Every cable and the air hose of an industrial robot enter through this panel, on a cast box with an opening of 452 × 132 mm; from the opening's centre, M6 threads lie at x = ±80 and ±238, y = ±78. It carries a signal socket (body 34 × 84, flange 44 wide, M4 at 32 × 103), a power socket (body 34 × 111, flange 44 wide, M4 at 32 × 130), an M20 air union, a battery holder (body 75 × 75, M4 at 60 × 94), an M6 earth screw and, hidden behind, a 60 × 70 circuit board with M3 at 50 × 60. Plugs are pulled by hand in an oily shop, and 400 panels are needed a year.

A flat plate does this job, so it is laser cut from S235 and powder coated. The small threads are drilled and tapped afterwards.

The sheet is 4.76 mm thick. That gives the M4 screws a full diameter of thread without nuts, which could drop into the box. It also lets the socket screws end inside the sheet: the power socket's M4 holes, 65 mm from the middle, reach 1 mm over the casting's rim, where a longer screw would lift the panel.

At 500 × 176 mm it covers the opening and its eight screws. The battery holder sits at one end with its board next to it, which keeps their leads short. The sockets stand 65 mm apart, so 21 mm stay free between their flanges for the plugs' hoods. Air and earth take the other end.

The model, in OpenSCAD:

```openscad
// Connector panel.

$fn = 96;

CLEARANCE_6 = 6.6;
HEAVY_SHEET = 4.76;

function grid(xs, ys) = [for (x = xs, y = ys) [x, y]];
function both(size) = [-size, size];

// A heavy-duty bulkhead housing of the B series, upright at x on the panel: [x, screws_apart]
function socket_spots(socket) = grid(both(16), both(socket[1] / 2));
function socket_window(socket) = [36, socket[1] - 17];

PANEL_W = 500;
PANEL_H = 176;
PANEL_SPOTS = grid([-238, -80, 80, 238], both(78));
SIGNAL_SOCKET = [-10, 103];  // size 16 B
POWER_SOCKET = [55, 130];  // size 24 B, whose frame takes six modules
SOCKETS = [SIGNAL_SOCKET, POWER_SOCKET];
AIR_INLET = [128, -20];
BATTERY_X = -178;
BATTERY_WINDOW = [76, 76];
BATTERY_SPOTS = grid(both(30), both(47));
BOARD_X = -86;
BOARD_SPOTS = grid(both(25), both(30));
PANEL_EARTH = [190, 40];  // in a spot that is masked from the powder


module oblong(size, radius) {
    offset(r = radius)
        square([size[0] - 2 * radius, size[1] - 2 * radius], center = true);
}

module holes(d, spots) {
    for (spot = spots)
        translate(spot)
            circle(d = d);
}


linear_extrude(HEAVY_SHEET)
    difference() {
        oblong([PANEL_W, PANEL_H], 10);
        holes(CLEARANCE_6, PANEL_SPOTS);
        holes(20.5, [AIR_INLET]);

        for (socket = SOCKETS)
            translate([socket[0], 0]) {
                oblong(socket_window(socket), 3);
                holes(4, socket_spots(socket));
            }

        translate([BATTERY_X, 0]) {
            oblong(BATTERY_WINDOW, 3);
            holes(4, BATTERY_SPOTS);
        }

        translate([BOARD_X, 0])
            holes(3, BOARD_SPOTS);

        holes(6, [PANEL_EARTH]);
    }
```
